Job: carry one data or interlock signal between two stacked battery units, in a plug that mates blind as the upper unit is lowered. Heights z are in mm above the upper unit's underside, with the units seated.

- Plug: a 3.2 hole from z = 29 to 35, with a 4.9 recess below it from z = 28 to 29. The pin is pushed upward in mating.
- Socket below: a 2.0 bore in two spring fingers, mouth at z = 25, free depth to z = 11. Its axis may lie 0.22 to the side. The lowest unit stands on the base, whose socket is the same but lies 1.5 lower, power contacts included.
- Power contacts meet 8 mm before the units are seated. The signal must meet at least 2 mm later, and overlap by at least 4 mm at the end.
- An AWG24 wire is soldered on from above; 0.02 A at 12 V or less.
- Contact must stay reliable for years at this small current.
- One million a year.

A tiny current cannot break through tarnish, so the contact surface must be gold. I turn the pin from free-cutting C360 brass and plate it with gold over nickel.

The tip is at z = 19, rounded by 0.9 mm. That gives 6 mm of overlap, and first contact about 5 mm before the units are seated, 3 mm after power. In the base's socket, 1.5 mm lower, 4.5 mm of overlap is left, and first contact comes about 3.6 mm before the unit is seated, still 3 mm after power. The nose is 2.05 mm in diameter, so it spreads the 2.0 mm fingers slightly.

To follow a socket that lies aside, the pin floats: its 2.7 mm shank has 0.25 mm of room all round in the 3.2 mm hole. A 4.2 mm collar, 1 mm thick, sits in the recess and takes the mating push. Above the plug a groove takes a 1.9 mm clip, which keeps the pin from falling out and leaves 0.2 mm of end play. The top end has a solder cup, 1.4 mm in bore and 3 mm deep.

The model, in FreeCAD:

```python
"""Signal pin. Floats in the plug between its collar, which takes the mating force, and a clip."""

import math

import FreeCAD as App
import Part
from FreeCAD import Vector

SIGNAL_BORE = 2
SIGNAL_SEAT_D = 3.2
SIGNAL_COLLAR_D = 4.2
SIGNAL_COLLAR_H = 1
SIGNAL_FLOAT = 0.25
SIGNAL_END_PLAY = 0.2
SIGNAL_SHANK_D = SIGNAL_SEAT_D - 2 * SIGNAL_FLOAT
CLIP_BORE = 1.9
CLIP_D = 4.5
CLIP_GROOVE = 0.55
SOLDER_L = 5
SOLDER_BORE = 1.4
SOLDER_DEPTH = 3
FINE_PINCH = 0.05
SIGNAL_D = SIGNAL_BORE + FINE_PINCH
FINE_MOUTH_Z = 25
SIGNAL_TIP = 19
SIGNAL_TIP_R = 0.9
WELL_Z = 28
PLUG_SIGNAL = 35
CLIP_Z = PLUG_SIGNAL + SIGNAL_END_PLAY


def turned(tip, *profile):
    """Revolves a profile of (diameter, z) about the Z axis, closed by the edge tip."""
    side = Part.makePolygon([Vector(d / 2, 0, z) for d, z in profile])
    face = Part.Face(Part.Wire([tip, *side.Edges]))
    return face.revolve(Vector(0, 0, 0), Vector(0, 0, 1), 360)


SIGNAL_PIN_NOSE = [(SIGNAL_D, SIGNAL_TIP + SIGNAL_TIP_R), (SIGNAL_D, FINE_MOUTH_Z + 1), (SIGNAL_SHANK_D, FINE_MOUTH_Z + 2), (SIGNAL_SHANK_D, WELL_Z), (SIGNAL_COLLAR_D, WELL_Z)]
SIGNAL_PIN_TAIL = [(SIGNAL_COLLAR_D, WELL_Z + SIGNAL_COLLAR_H), (SIGNAL_SHANK_D, WELL_Z + SIGNAL_COLLAR_H), (SIGNAL_SHANK_D, PLUG_SIGNAL + SOLDER_L)]

# The round at the tip, from the flat end to the side of the nose
flat_d = SIGNAL_D - 2 * SIGNAL_TIP_R
bulge = SIGNAL_TIP_R * math.sqrt(0.5)
tip = Part.Arc(
    Vector(flat_d / 2, 0, SIGNAL_TIP),
    Vector(flat_d / 2 + bulge, 0, SIGNAL_TIP + SIGNAL_TIP_R - bulge),
    Vector(SIGNAL_D / 2, 0, SIGNAL_TIP + SIGNAL_TIP_R),
).toShape()

pin = turned(tip, *SIGNAL_PIN_NOSE, *SIGNAL_PIN_TAIL, (0, PLUG_SIGNAL + SOLDER_L), (0, SIGNAL_TIP), (flat_d, SIGNAL_TIP))

clip_groove = Part.makeCylinder(CLIP_D / 2, CLIP_GROOVE, Vector(0, 0, CLIP_Z))
clip_groove = clip_groove.cut(Part.makeCylinder(CLIP_BORE / 2, CLIP_GROOVE, Vector(0, 0, CLIP_Z)))
pin = pin.cut(clip_groove)

solder_bore = Part.makeCylinder(SOLDER_BORE / 2, SOLDER_DEPTH, Vector(0, 0, PLUG_SIGNAL + SOLDER_L - SOLDER_DEPTH))
pin = pin.cut(solder_bore)

result = pin
Part.show(result)
```
